The floor of a small tracked robot carries its motors, battery and controller. The payload goes elsewhere. Positions are from the floor's middle, x across and y along, in mm.

- End walls: their lower flanges lie under the floor, with M3 screws from below at x = ±31.5 and ±94.5, y = ±116.
- Two motor brackets on top, with their own nuts: M3 at (41, 85.5), (56, 85.5), (41, 119.5), (56, 119.5), and the same turned half a turn. The screws at y = ±119.5 also pass through the end walls' lower flanges.
- Battery strap on top, with its own nuts: M3 at (-87, 0) and (-17, 0).
- Controller board on four M3 standoffs: (79, 41), (14, 41), (73.5, -37.5), (11.5, -29).
- Room: 204 between the side plates, 252 between the end walls' bends.
- Loads: 1.7 N m of reaction from each motor about x; a 0.28 kg battery.
- Dry indoor use. 300 a year.

Everything here bolts to one plane, so a flat sheet does the job: aluminium 5052-H32, 2.5 mm thick, laser-cut and blue anodised. There is nothing to bend.

The blank is 202 x 251 mm. That leaves 1 mm to each side plate and 0.5 mm to the start of each end wall's bend. The corners have a 2 mm radius.

The holes come in two kinds. Twelve of 4.2 mm take self-clinching parts: eight nuts for the end walls and four standoffs for the board. A thin sheet gets full threads that way, and the wall screws go in from below without a spanner inside. Ten of 3.4 mm let M3 screws through to the nuts in the brackets and the strap.

Motor reaction is small. Across screw rows 34 mm apart, 1.7 N m makes a couple of 50 N, or 25 N a screw.

The part in build123d (millimetres):

```python
"""Floor."""

from build123d import *

PITCH = 10
TRACK_TEETH = 72
WHEEL_TEETH = 31
WHEELBASE = (TRACK_TEETH - WHEEL_TEETH) * PITCH / 2
AXLE_Y = WHEELBASE / 2
SHEET = 2.5
ROW_PITCH = 63
ROW_X = [(k - 1.5) * ROW_PITCH for k in range(4)]
FLOOR_SCREW_Y = 116
FLOOR_W, FLOOR_L, FLOOR_CORNER = 202, 251, 2
M3_CLEAR = 3.4
CLINCH = {3: (4.2, 6.3, 1.5), 4: (5.4, 7.9, 2)}  # self-clinching nuts: shank, body, height
MOTOR_X = 63.5
FOOT_SCREWS = [(x, y) for y in (-17, 17) for x in (-22.5, -7.5)]  # from the gearhead's face and axis
STRAP_X = -52
STRAP_SCREWS = 70
BOARD_AT = (47, 1)
BOARD_HOLES = [(32, 40), (26.5, -38.5), (-33, 40), (-35.5, -30)]
FLOOR_NUTS = [(x, s * FLOOR_SCREW_Y) for s in (1, -1) for x in ROW_X]
FOOT_HOLES = [(MOTOR_X + x, AXLE_Y + y) for x, y in FOOT_SCREWS]
STRAP_HOLES = [(STRAP_X + s * STRAP_SCREWS / 2, 0) for s in (1, -1)]
STANDOFFS = [(BOARD_AT[0] + x, BOARD_AT[1] + y) for x, y in BOARD_HOLES]

with BuildPart() as floor:
    with BuildSketch():
        RectangleRounded(FLOOR_W, FLOOR_L, FLOOR_CORNER)
    extrude(amount=SHEET)
    with Locations(*FLOOR_NUTS, *STANDOFFS):
        Hole(CLINCH[3][0] / 2)
    with Locations(*[(s * x, s * y) for s in (1, -1) for x, y in FOOT_HOLES], *STRAP_HOLES):
        Hole(M3_CLEAR / 2)

result = floor.part
```
